- Stiffens one side of a robot's steel stand against twisting.
- Stands between two upright legs of 120.65 mm square tube with 6.35 mm walls. Their facing sides are 718.7 mm apart.
- Rails of the same tube close the opening below and above, at 258.3 and 588.9 mm over the floor. All lie in one plane.
- The robot's swing drive puts up to 9,000 N·m into the stand. The four sides share it at 420 mm from the centre, which makes 5.4 kN of sideways shear on each.
- The stand is joined in a jig, then painted whole. It lives in wash water and cement slurry.
- 1,600 a year.

A diagonal turns the side's shear into a straight push or pull: 5.4 / cos 15.5° = 5.6 kN. On the leg tube's 2,800 mm² that is only 2 MPa, so strength doesn't set the section. I use the same S235 tube because it is already on the saw and sits flush with its neighbours.

The slope comes from the opening, which is 330.6 mm high. At 15.5° the tube rises 199.3 mm from leg to leg, and its slanted end is 125.2 mm tall. Together that is 324.5 mm, so the brace runs from corner to corner with 3 mm to spare at each rail. It needs that room: tube of this size may be about 1 mm oversize, and a slope of 15.9° would leave only 0.2 mm at each rail, where the brace can jam. No torch reaches the edge of the brace in that narrow corner, so the other three edges of each end are welded and this one is closed with paintable seam sealant before painting.

Both ends are sawn parallel to each other, at 15.5° from square, so they meet the legs flat for welding. The brace is the same either way round. It measures about 779 mm from tip to tip, and needs no holes or further work.

The part in build123d (millimetres):

```python
"""Brace."""

from build123d import *

WAYS = {"+X": Vector(1, 0, 0), "-X": Vector(-1, 0, 0), "+Y": Vector(0, 1, 0), "-Y": Vector(0, -1, 0), "+Z": Vector(0, 0, 1), "-Z": Vector(0, 0, -1)}
PEDESTAL = 960
TUBE, TUBE_WALL, TUBE_CORNER = 120.65, 6.35, 12.7
BAY = PEDESTAL - 2 * TUBE
BRACE_SLOPE = 15.5  # leaves 3 mm at each rail, for tube that is oversize


def level(axis, at):
    """The plane across an axis, with x and y (across Z), x and z (across Y) or y and z (across X) as its own axes."""
    return {"X": Plane.YZ.offset(at), "Y": Plane.XZ.offset(-at), "Z": Plane.XY.offset(at)}[axis[-1]]


def oblong(width, height, radius, place=(0, 0)):
    with BuildSketch() as sketch, Locations(place):
        RectangleRounded(width, height, radius)
    return sketch.sketch


def raised(sketch, axis, start, end, draft=0, edge=0, mode=Mode.ADD):
    """Extrudes a sketch along an axis, with draft, and with a radius round its far face."""
    way = WAYS["+" + axis[-1]] * (1 if end > start else -1)
    with BuildPart() as feature:
        extrude([face if face.normal_at().dot(way) > 0 else -face for face in (level(axis, start) * sketch).faces()], abs(end - start), taper=draft)
        if edge:
            fillet(feature.edges().group_by(Axis((0, 0, 0), way))[-1], edge)
    add(feature.part, mode=mode)


def square_tube(axis, start, end):
    raised(oblong(TUBE, TUBE, TUBE_CORNER), axis, start, end)
    raised(oblong(TUBE - 2 * TUBE_WALL, TUBE - 2 * TUBE_WALL, TUBE_CORNER - TUBE_WALL), axis, start, end, mode=Mode.SUBTRACT)


with BuildPart() as part:
    square_tube("X", -BAY, BAY)
    Box(BAY, BAY, BAY, rotation=(0, -BRACE_SLOPE, 0), mode=Mode.INTERSECT)

result = part.part
```
